At the front of a one-person lifting platform, two posts hold up a crossbar. The bar carries two washing arms, and the rider leans on it.

Requirements, with heights from the deck plate's top:
- The post stands on the 3 mm steel deck, over an 8 mm drain hole.
- The crossbar's underside is at 606 mm. A stub of 25 x 25 mm square tube, 100 mm long, hangs from it and goes down into the post.
- An M8 bolt crosses the stub and the post from side to side, at 558 mm. The stub's holes for it are 9 mm.
- The crossbar must lift off for transport.
- Load: 500 N horizontally on the crossbar, 621 mm up, and at worst all on one post.
- Spray and daily hosing; water must not stand inside.
- 60 a year.

The stub decides the section: a 30 x 30 x 2 mm square tube is 26 mm inside, so the 25 mm stub drops in with 1 mm of play.

If one post takes the whole 500 N at 621 mm, the moment at the deck is 311 N m. Divided by the tube's 1815 mm³ that is 171 MPa, which plain S235 carries, so there is no need for a stronger steel.

I saw it to 605.5 mm. That ends it 0.5 mm below the crossbar while the holes are in line. But the bolt has 1 mm of play in the post's holes and 1 mm in the stub's, which lets the bar sink by 1 mm, so it comes to rest on the tube's end. That end sets the bar's height, and is wiped clean before the bar goes on. Two 9 mm holes are drilled in a jig for the bolt, which acts as a pin. They lie near the top, where the bending is small. The bottom is left open over the deck's drain. After welding it is powder-coated with the deck.

CAD program (CadQuery, mm):

```python
"""Deck post. z is counted from the floor: the deck plate's top, the brief's datum, is at z = 752."""

import cadquery as cq

T30 = (30, 30, 2)
CLEAR = {3: 3.4, 4: 4.5, 5: 5.5, 6: 6.6, 8: 9, 10: 11, 12: 13}
DECK_HEIGHT = 753
TREAD_T = 1
DECK_TOP = DECK_HEIGHT - TREAD_T
BAR_Z = 1373
STUB_BOLT_Z = 1310

size = T30
start = DECK_TOP
end = BAR_Z - 15.5

w, h, wall = size
frame = cq.Workplane("XY", origin=(0, 0, start))
inside = (
    frame.rect(w - 2 * wall, h - 2 * wall)
    .extrude(end - start)
    .edges("|Z")
    .fillet(wall)
)
# Holes across a tube, through both walls.
drilled = (
    cq.Workplane("YZ", origin=(0, 0, STUB_BOLT_Z))
    .circle(CLEAR[8] / 2)
    .extrude(w, both=True)
)
tube = (
    frame.rect(w, h)
    .extrude(end - start)
    .edges("|Z")
    .fillet(2 * wall)
    .cut(inside)
    .cut(drilled)
)

result = tube
```
